Please design the arm that joins a guide robot's tilting head to its hinge pin, one at each end; a single design should serve both, so 2,000 a year.

Datum: the hinge line and the pin's shoulder, with z outward. The pin ends in a 6.95 mm square, 3.5 mm long, with an M4 thread for a screw whose head is 2.2 mm high, on a 12 × 1 mm washer. The gearbox lies at z = −0.5. A cable crosses the hinge line with its near side at z = 8.2.

The head's back plate is a plane 38 mm from the hinge line. M3 screws come through it at ±13 mm along the plate, at z = 3.5.

On one side a fixed 5 mm pin, 20 mm from the hinge line, reaches z = 5.5. At mid-travel it stands squarely between the hinge line and the plate. The head swings ±22.5° and must stop at ±25.5°. A push loads the joint with 5.6 N m.

The arm is a flat plate with exact features, so it is milled from 7 mm aluminium 6061. That thickness leaves 1.2 mm to the cable.

The end screw must not touch the cable either. A recess of 12.5 × 3.2 mm takes washer and head flush. The 7 mm square then grips the pin over 3.5 mm. If one arm took the whole load, the pressure would be about 3 × 5,600 / (7² × 3.5) = 98 MPa, well under the alloy's yield. The square is broached.

An arc slot at radius 20 is 6 mm wide, and its centre line spans ±24.1°. With the pin's 0.5 mm of play at each end, the head stops at ±25.5°. The pin presses with 5.6 / 0.02 = 280 N. The slot is in both arms, so they are alike.

A foot 38 mm long stands on the back plate, with two M3 threads 10 mm deep. From there the arm tapers toward the hinge.

The part in CadQuery (millimetres):

```python
"""Tilt lug. Here z = 0 is the middle of its thickness, 3.5 mm outward from the pin's shoulder."""

from math import cos, degrees, radians, sin
import cadquery as cq

TILT_RANGE = (-5, 40)
OVERRUN = 3
STOP_PIN_D = 5
LUG_T = 7
LUG_R = 10
LUG_FOOT = 38
LUG_HOLES = (-13, 13)
SQUARE = 7
LUG_RECESS = (12.5, 3.2)
TILT_STOP_R = 20
TILT_SLOT_W = 6
SPLIT_Y = -38
PITCH = {2: 0.4, 2.5: 0.45, 3: 0.5, 4: 0.7, 5: 0.8, 6: 1, 8: 1, 16: 1, 22: 1}


def polar(r, angle):
    return (r * cos(radians(angle)), r * sin(radians(angle)))


def drill(plane, places, d, depth):
    return plane.pushPoints(places).circle(d / 2).extrude(depth)


def tap(plane, places, d, depth):
    """Blind tapped holes: the thread, and the tap drill's hole three pitches deeper."""
    thread = drill(plane, places, d, depth)
    return thread.union(drill(cq.Workplane(plane.plane), places, d - PITCH[d], depth + 3 * PITCH[d]))


LUG = [
    (SPLIT_Y, -LUG_FOOT / 2),
    (SPLIT_Y + 12, -LUG_FOOT / 2),
    (LUG_R, 1 - LUG_R),
    (LUG_R, LUG_R - 1),
    (SPLIT_Y + 12, LUG_FOOT / 2),
    (SPLIT_Y, LUG_FOOT / 2),
]


def stop_slot():
    """Its ends meet the stop pin 3 degrees beyond each limit of the tilt."""
    half = (TILT_RANGE[1] - TILT_RANGE[0]) / 2 + OVERRUN - degrees((TILT_SLOT_W - STOP_PIN_D) / 2 / TILT_STOP_R)
    inner = TILT_STOP_R - TILT_SLOT_W / 2
    outer = TILT_STOP_R + TILT_SLOT_W / 2
    return (
        cq.Workplane("XY")
        .moveTo(*polar(outer, 180 - half))
        .threePointArc((-outer, 0), polar(outer, 180 + half))
        .tangentArcPoint(polar(inner, 180 + half), relative=False)
        .threePointArc((-inner, 0), polar(inner, 180 - half))
        .tangentArcPoint(polar(outer, 180 - half), relative=False)
        .close()
        .extrude(LUG_T, both=True)
    )


result = (
    cq.Workplane("XY")
    .polyline(LUG)
    .close()
    .extrude(LUG_T / 2, both=True)
    .edges("|Z")
    .edges("<<X[1]")
    .fillet(3)
    .edges("|Z and >X")
    .fillet(5)
    .cut(stop_slot())
    .cut(cq.Workplane("XY").rect(SQUARE, SQUARE).extrude(LUG_T, both=True))
    .cut(drill(cq.Workplane("XY", origin=(0, 0, LUG_T / 2 - LUG_RECESS[1])), [(0, 0)], *LUG_RECESS))
    .cut(tap(cq.Workplane("YZ", origin=(SPLIT_Y, 0, 0)), [(y, 0) for y in LUG_HOLES], 3, 10))
)
```
